The last axis of a robot wrist has a small motor inside a tubular body and a reducer on the body's front end. One part must line up all three.
- Wrist body: 60 mm bore, 80 mm outside at the front face, six M4 threads on a 70 mm circle.
- Reducer: 80 mm outside, 48 mm pilot bore. Its six long M4 screws pass through this part into the body.
- The reducer's seat lies 8 mm in front of the body's face.
- Motor: 40 mm square flange, 30 mm spigot 2.5 mm high, four M3 screws on a 46 mm circle from behind. Its flange face must lie 10 mm behind the reducer's seat, or the input won't sit right in the reducer.
- Torque: 32 N m peak.
- Outer edge exposed to paint mist.
- One per robot, 800 robots a year.

Three diameters have to share one axis, so this is a lathe part: a stepped disc of 6061-T6, kept light because it rides on the wrist.

The rim is 80 mm across and 8 mm thick, which sets the reducer's seat. On the back, a 59.96 mm step, 2 mm high, enters the wrist body and puts the motor's face the required 10 mm behind that seat. On the front, a 47.96 mm step centres the reducer. The 30 mm hole through the middle takes the motor's spigot.

The M4 holes lie between the 60 mm body bore and the 80 mm rim, with 2.75 mm of metal on each side. The motor's M3 threads are blind, 6.5 mm deep, so no motor screw hole leads into the reducer's grease.

At peak torque each long screw carries 32 / (6 x 0.035) = 152 N, which the clamped faces hold by friction.

The model, in OpenSCAD:

```openscad
// Motor plate. z runs forward along the last axis, from the axis on which the wrist bends; the body's front face is at z = 52.

$fn = 96;
eps = 0.01;

M3_PITCH = 0.5;
M3_TAP_DRILL = 2.5;
M4_CLEAR = 4.5;
DRILL_POINT = 140;
SLIP = 0.04;
MOTOR_SPIGOT = 30;
MOTOR_PCD = 46;
MOTOR_SCREW = 3;
WRIST_NECK = 80;
WRIST_BORE = 60;
WRIST_FRONT = 52;
J6_SEAT = 60;
J6_PCD = 70;
J6_PILOT = 48;

start = WRIST_FRONT - 2;
end = J6_SEAT + 2;
edge = 0.5;

module bolt_circle(d, count, first = 0) {
    for (k = [0 : count - 1])
        rotate([0, 0, first + 360 * k / count])
            translate([d / 2, 0, 0])
                children();
}

// A tapped hole that goes up from z = 0, with its pilot drilled deeper.
module tapped(d, depth, pilot, deep) {
    point = pilot / 2 / tan(DRILL_POINT / 2);
    rotate_extrude()
        polygon([
            [0, -eps], [d / 2, -eps], [d / 2, depth],
            [pilot / 2, depth], [pilot / 2, deep], [0, deep + point]
        ]);
}

module body() {
    bore = MOTOR_SPIGOT / 2;
    rear = (WRIST_BORE - SLIP) / 2;
    neck = WRIST_NECK / 2;
    pilot = (J6_PILOT - SLIP) / 2;
    rotate_extrude()
        polygon([
            // outside
            [rear - edge, start], [rear, start + edge],
            [rear, WRIST_FRONT],
            [neck - edge, WRIST_FRONT], [neck, WRIST_FRONT + edge],
            [neck, J6_SEAT - edge], [neck - edge, J6_SEAT],
            [pilot, J6_SEAT],
            [pilot, end - edge], [pilot - edge, end],
            // inside
            [bore + edge, end], [bore, end - edge],
            [bore, start + edge], [bore + edge, start]
        ]);
}

difference() {
    body();

    // reducer screws
    translate([0, 0, J6_SEAT - 8.3])
        bolt_circle(J6_PCD, 6)
            cylinder(d = M4_CLEAR, h = 8.3 + eps);

    // motor screws
    translate([0, 0, start])
        bolt_circle(MOTOR_PCD, 4, 45)
            tapped(MOTOR_SCREW, 6.5, M3_TAP_DRILL, 6.5 + 3 * M3_PITCH);
}
```
